- Bowl of a spin coater. It catches and drains resist, PGMEA, acetone and isopropanol flung off a 200 mm wafer, without leaking. 0 to 40 °C.
- In mm from spindle axis (x right, y rearward) and deck top.
- Wafer: 50.5 up.
- Deck: M4 threads at (±160, ±150); screw heads 7.6 x 2.2 at x -160, y ±43, ±129, and at y 164.5, x ±43, ±129.
- Spindle nose: 44 across, 22.5 high, with O-ring. Collar brim above: 60 across, from 32 up.
- Quartz lid: 292 x 5, top 0.5 below the hinges. Hinge inserts M6 x 12: 155.7 out toward rear right, ±7.6 and ±39.4 across.
- Lid probe: M8, 65 long, from below, 154 out toward front left.
- Drain: G1/4, (-50, 111.3). Exhaust: M20 x 1.5, (44.5, 85), O-ring 21 x 2.
- Foam strip: 332 x 3 x 3, y -171.5.
- Front panel's edge: y -177.6.
- 200 yearly; no moulds.

Acetone and PGMEA leave PTFE alone, and resist cures in seams, so the bowl is milled from one sintered block of 340 x 350 x 70 mm.

The bowl is 286 mm across, 43 mm clear of the wafer. Its floor falls 3° outward to a gutter, which deepens from 0.5 to 4 mm on both ways round to the drain. A 20 mm cove joins floor and wall, so there is no corner to wipe out.

A boss round the spindle stands 12 mm above the floor, under the collar's brim. Two slots through it, cut down to just below the nose's top, let out liquid that gets that far.

PTFE shrinks about 0.5% down to 0 °C. At the corner screws, 219 mm out, that is 1.1 mm. Their holes are 7 mm wide over the lower 36 mm, leaving an M4 screw 1.5 mm to lean. The lid's seat is 296 mm, so it still clears the lid after shrinking 1.5 mm.

Underneath, pockets clear the deck's screw heads, and a 2 mm groove squeezes the foam by a third.

The model, in build123d:

```python
"""Chamber."""

from math import asin, degrees, radians, sqrt, tan
from build123d import *

PITCH = {3: 0.5, 4: 0.7, 5: 0.8, 6: 1, 8: 1.25}
DRILL_POINT = 0.3  # length of a point of 118 degrees, in diameters
LEAD_SLOPE = tan(radians(30))  # lead-ins for seals and press fits
G14 = (13.16, 1.337)
WIDTH = 340
DECK_SEAL_Y = -171.5
DECK_SEAL_GROOVE = (334, 4, 2)
EXHAUST_AT = (-44.5, 27)
DRAIN_AT = (50, 22)
CHAMBER_DEPTH, CHAMBER_H, CHAMBER_CORNER = 350, 70, 5
CHAMBER_SCREWS = [(x, y) for x in (-160, 160) for y in (-150, 150)]
CHAMBER_SCREW_HOLE, CHAMBER_SCREW_WELL, CHAMBER_SCREW_SEAT = 5, 8.5, 51
CHAMBER_SCREW_RELIEF = (7, 36)  # lets the block shrink and grow on the aluminium deck
LID_SEAT_D = 296
LID_T = 5
BOWL_D, BOWL_FLOOR, BOWL_COVE, BOWL_FALL = 286, 13, 20, 3  # the floor falls by so many degrees to the gutter
BOSS_D, BOSS_H, BOSS_BORE, BOSS_ROOT_R, BOSS_CHAMFER, BOSS_LEAD_IN = 56, 30, 44.5, 8, 0.5, 2
SCUPPER_W = 6.4
SCUPPER_FLOOR = 22
GUTTER_R, GUTTER_W, GUTTER_DEPTHS = 122, 15.8, (0.5, 4)
DRAIN_XY = (-DRAIN_AT[0], sqrt(GUTTER_R**2 - DRAIN_AT[0] ** 2))
STANDPIPE_XY = (-EXHAUST_AT[0], 85)
STANDPIPE_THREAD = (20, 1.5)
STANDPIPE_RING_SEAT = (25, 1.5)
LID_TURN = 45
HINGE_R = 143
HINGE_YS = (-23.5, 23.5)
LEAF_HOLE_X, LEAF_HOLE_YS = 12.7, (-15.9, 15.9)
LID_HOLES = [(HINGE_R - LEAF_HOLE_X, y + v) for y in HINGE_YS for v in LEAF_HOLE_YS]
INSERT_HOLES = [(HINGE_R + LEAF_HOLE_X, y) for _, y in LID_HOLES]
STRIP_PAD_T = 0.5
LID_SEAT_DEPTH = LID_T + STRIP_PAD_T
PROBE_R = 154
PROBE_WELL = 66
PROBE_TAP = (8, 18)
INSERT_TAP = (6, 14)
DECK_SCREW_ROW, DECK_SCREW_X, DECK_SCREW_Y, DECK_SCREW_POCKET = (-129, -43, 43, 129), -160, 164.5, (10, 3)
LEFT_DECK_SCREWS, REAR_DECK_SCREWS = [(DECK_SCREW_X, y) for y in DECK_SCREW_ROW], [(x, DECK_SCREW_Y) for x in DECK_SCREW_ROW]
DECK_SCREWS = LEFT_DECK_SCREWS + REAR_DECK_SCREWS
FLIP = Rot(180, 0, 0)
ABOVE, BELOW = (Align.CENTER, Align.CENTER, Align.MIN), (Align.CENTER, Align.CENTER, Align.MAX)


def outline(*corners, plane=Plane.XY):
    """A polygon; a third number rounds that corner."""
    with BuildSketch(plane) as sketch:
        turn = sum(a[0] * b[1] - a[1] * b[0] for a, b in zip(corners, corners[1:] + corners[:1]))
        Polygon(*[c[:2] for c in (corners if turn > 0 else corners[::-1])], align=None)
        for corner in corners:
            if len(corner) == 3:
                fillet(sketch.vertices().sort_by_distance((*corner[:2], 0))[0], corner[2])
    return sketch.sketch


def profile(*corners):
    """Half the section of a turned piece, as radius and height."""
    return outline(*corners, plane=Plane.XZ)


def spots(points, z=0, turn=Location()):
    return [Pos(x, y, z) * turn for x, y in points]


def drill(places, d, depth):
    """Holes that end in the drill's point, running down each place's z."""
    with BuildPart() as tool:
        revolve(profile((0, 0), (d / 2, 0), (d / 2, -depth), (0, -depth - DRILL_POINT * d)), Axis.Z)
    with Locations(*places):
        add(tool.part, mode=Mode.SUBTRACT)


def bore(places, d, depth):
    """Flat-bottomed holes."""
    with Locations(*places):
        Cylinder(d / 2, depth, align=BELOW, mode=Mode.SUBTRACT)


def core_size(d, pitch=None):
    return round(d - (pitch or PITCH[d]), 1)


def tap_hole_depth(depth, pitch):
    return round(depth + 3 * pitch, 1)


def tap(places, d, depth, pitch=None):
    """Blind threads, drilled three pitches deeper."""
    bore(places, d, depth)
    drill(places, core_size(d, pitch), tap_hole_depth(depth, pitch or PITCH[d]))


def floor_height(radius):
    return BOWL_FLOOR + (GUTTER_R - radius) * tan(radians(BOWL_FALL))


hole, ledge, lid_turn = BOSS_BORE / 2, CHAMBER_H - LID_SEAT_DEPTH, Rot(0, 0, LID_TURN)
shallow, deep = GUTTER_DEPTHS
with BuildPart() as chamber:
    with BuildSketch():
        RectangleRounded(WIDTH, CHAMBER_DEPTH, CHAMBER_CORNER)
    extrude(amount=CHAMBER_H)
    # Lid seat, coved bowl, and the boss that keeps liquid from the spindle
    revolve(profile((0, 0), (hole + BOSS_LEAD_IN * LEAD_SLOPE, 0), (hole, BOSS_LEAD_IN), (hole, BOSS_H - BOSS_CHAMFER), (hole + BOSS_CHAMFER, BOSS_H),
                    (BOSS_D / 2, BOSS_H), (BOSS_D / 2, floor_height(BOSS_D / 2), BOSS_ROOT_R), (GUTTER_R, BOWL_FLOOR), (BOWL_D / 2, BOWL_FLOOR, BOWL_COVE),
                    (BOWL_D / 2, ledge), (LID_SEAT_D / 2, ledge), (LID_SEAT_D / 2, CHAMBER_H), (0, CHAMBER_H)), Axis.Z, mode=Mode.SUBTRACT)
    with Locations((0, 0, SCUPPER_FLOOR)):
        Box(BOSS_D + BOSS_ROOT_R, SCUPPER_W, BOSS_H, align=ABOVE, mode=Mode.SUBTRACT)
    # The gutter falls both ways round to the drain
    toward_drain = Rot(0, 0, 90 - degrees(asin(DRAIN_XY[0] / GUTTER_R)))
    fall = Rot(0, degrees(asin((deep - shallow) / 2 / GUTTER_R)), 0)
    with Locations(Pos(0, 0, BOWL_FLOOR + (GUTTER_W - shallow - deep) / 2) * toward_drain * fall):
        Torus(GUTTER_R, GUTTER_W / 2, mode=Mode.SUBTRACT)
    bore(spots([DRAIN_XY], 0, FLIP), G14[0], BOSS_H)  # G1/4 through
    bore(spots([STANDPIPE_XY], 0, FLIP), STANDPIPE_THREAD[0], BOSS_H)  # M20 x 1.5 through
    bore(spots([STANDPIPE_XY], 0, FLIP), *STANDPIPE_RING_SEAT)
    with Locations(*spots(CHAMBER_SCREWS, CHAMBER_H)):
        CounterBoreHole(CHAMBER_SCREW_HOLE / 2, CHAMBER_SCREW_WELL / 2, CHAMBER_H - CHAMBER_SCREW_SEAT)
    drill(spots(CHAMBER_SCREWS, 0, FLIP), *CHAMBER_SCREW_RELIEF)
    bore(spots(DECK_SCREWS, 0, FLIP), *DECK_SCREW_POCKET)
    with BuildSketch():  # for the deck seal
        with Locations((0, DECK_SEAL_Y)):
            SlotOverall(*DECK_SEAL_GROOVE[:2])
    extrude(amount=DECK_SEAL_GROOVE[2], mode=Mode.SUBTRACT)
    tap([lid_turn * p for p in spots(INSERT_HOLES, CHAMBER_H)], *INSERT_TAP)
    probe = [lid_turn * Pos(-PROBE_R, 0) * FLIP]  # M8 for the lid switch
    drill(probe, core_size(PROBE_TAP[0]), PROBE_WELL)
    bore(probe, *PROBE_TAP)

result = chamber.part
```
